In a gripper's aluminium frame, a brace runs square between two tubular beams, and this piece ties one end of it to a beam. Take the corner where the brace's outer face meets the beam's side as datum. The brace is 40 mm high and has an M12 thread 48 mm from the corner, at mid-height. The beam's wall is 4 mm thick; M6 screws come from inside the tube, through holes 32 mm from the corner and 11 mm above and below mid-height. When the robot swings a full layer, the joint sees about 700 N along the brace. Both ends of both braces need one: 600 a year.

Two faces at a right angle call for a short length of angle, so the piece is sawn from 6061 bar with legs of 80 and 50 mm, 10 mm thick. The gripper hangs at the arm's end, where steel would cost payload.

The long leg lies on the brace, with a 13.5 mm hole for the M12 screw. The short leg lies on the beam and is tapped M6 right through, so that the screws that come out of the tube need no nuts.

A pull of 700 N bends the short leg over the 27 mm between the long leg's middle and the screws. It bends hardest at the screws, where their two threads leave 38 × 10 mm, and there that is 30 MPa.

The piece is 50 mm high, 5 mm over the brace above and below. Its holes are symmetrical about mid-height, so the same piece, turned over, fits the other end.

CAD program (CadQuery, mm):

```python
"""Brace plate. A short length of angle, with its heel on z."""

import cadquery as cq

CLEAR = {3: 3.4, 4: 4.5, 5: 5.5, 6: 6.6, 8: 9, 10: 11, 12: 13.5, 16: 17.5, 20: 22}
BRACE_PLATE, BRACE_BOLT = (80, 50, 10, 50), 48  # legs, thickness, height; the bolt's distance from the heel
BRACE_PLATE_TAPS = [(0, z) for z in (-11, 11)]

long_leg, short_leg, thick, high = BRACE_PLATE
angle = (
    cq.Workplane("XY")
    .polyline([(0, 0), (long_leg, 0), (long_leg, thick), (thick, thick), (thick, short_leg), (0, short_leg)])
    .close()
    .extrude(high / 2, both=True)
    .faces("<Y")
    .workplane(origin=(BRACE_BOLT, 0, 0))
    .hole(CLEAR[12])
    .faces("<X")
    .workplane(origin=(0, 32, 0))
    .pushPoints(BRACE_PLATE_TAPS)
    .hole(6)
)

result = angle
```
